- Body of a two-rotor vacuum booster, 12 a year.
- Datum: midpoint between the rotors' axes. These lie 152 apart, one above the other.
- Rotors: two lobes each, 227.64 over the tips, 379.7 long, 2380 rpm. Tip gap wanted 0.15 to 0.20; total end gap 0.7.
- A headplate with the bearings closes each end. Its outline is 158 in radius round each axis, and its O-ring runs 128 to 134 from the axes. The plates fix the rotors' place, so they must return to it after a strip-down.
- Inlet and outlet face opposite ways, 190 from the datum, level with it: 8 inch ASA, 343 outside, 8 holes on 298.5, for bolted pipe flanges.
- Vacuum inside, air outside. Runs warm.

The tip gap rules: bores of 228 leave 0.18 all round. Length is 380.4 for the end gap. Cast iron is stiff, damps noise and machines well, and this shape with two bores and two ports wants casting. Twelve a year suits sand and a simple pattern, with the bores cored.

The wall is 16 mm, with four ribs of 12 round it to hold the bores true. The end flanges are 18 thick and match the headplates' outline. Between bore and O-ring there are 14 mm of flat land.

Each end has eight M10 threads, and two 8 mm dowel holes 18 deep that bring the headplate back to its place. Faces, bores and dowel holes are machined in one set-up, because any shift between them comes straight off the 0.18. The port flanges are 24 thick, tapped M20 and grooved for O-rings. The ports themselves are bored 146.

The part in CadQuery (millimetres):

```python
"""Booster casing."""

import math
import cadquery as cq

ASA = {
    8: (343, 298.5, 8, 22, 24, 219, 8, 240),
}
CORD = 7  # O-rings of the flanges
DOWEL_D = 8
ROTOR_R = 76
ROTOR_L = 380
BOOSTER_PORT = 190


def polar(r, degrees):
    return r * math.cos(math.radians(degrees)), r * math.sin(math.radians(degrees))


CASE_HALF = ROTOR_L / 2 + 0.2
SHAFT_HOLES = [(0, -ROTOR_R), (0, ROTOR_R)]
PORT_BORE = 146
CASE_SCREWS = [
    (x, y + math.copysign(ROTOR_R, y))
    for x, y in (polar(146, a) for a in (10, 63, 117, 170, 190, 243, 297, 350))
]
CASE_DOWELS = [(-146, 0), (146, 0)]
DOWEL_DEEP = 18


def stadium(r, z0, z1):
    """The outline round both rotors, extruded from z0 to z1."""
    return (
        cq.Workplane("XY", origin=(0, 0, z0))
        .slot2D(2 * ROTOR_R + 2 * r, 2 * r, 90)
        .extrude(z1 - z0)
    )


def port_plane(w):
    """The plane at w along the port's axis, from the face of its flange."""
    return cq.Workplane("YZ", origin=(BOOSTER_PORT + w, 0, 0))


piece = stadium(130, -CASE_HALF, CASE_HALF)
for z in (-CASE_HALF, CASE_HALF - 18):
    piece = piece.union(stadium(158, z, z + 18))
for z in (-126, -46, 34, 114):
    piece = piece.union(stadium(152, z, z + 12))

# An O-ring's groove: the ring lies on its inner wall, and a quarter of the cord is squeezed.
groove = (
    port_plane(-0.75 * CORD)
    .circle(ASA[8][7] / 2 + 1.4 * CORD)
    .circle(ASA[8][7] / 2)
    .extrude(1.5 * CORD)
)
bolt_holes = (
    port_plane(-24)
    .polarArray(ASA[8][1] / 2, 22.5, 360, 8)
    .circle(20 / 2)
    .extrude(24)
)
port = (
    port_plane(-110)
    .circle(200 / 2)
    .extrude(110 - 24)
    .union(port_plane(-24).circle(ASA[8][0] / 2).extrude(24))
    .cut(groove)
    .cut(bolt_holes)
)
piece = piece.union(port).union(port.mirror("YZ"))

for x, y in SHAFT_HOLES:
    piece = piece.cut(
        cq.Workplane("XY", origin=(x, y, -CASE_HALF)).circle(3 * ROTOR_R / 2).extrude(2 * CASE_HALF)
    )
piece = piece.cut(cq.Workplane("YZ").circle(PORT_BORE / 2).extrude(BOOSTER_PORT, both=True))

for z in (-CASE_HALF, CASE_HALF - 18):
    flange = cq.Workplane("XY", origin=(0, 0, z))
    piece = piece.cut(flange.pushPoints(CASE_SCREWS).circle(10 / 2).extrude(18))
    piece = piece.cut(flange.pushPoints(CASE_DOWELS).circle(DOWEL_D / 2).extrude(DOWEL_DEEP))

result = piece
```
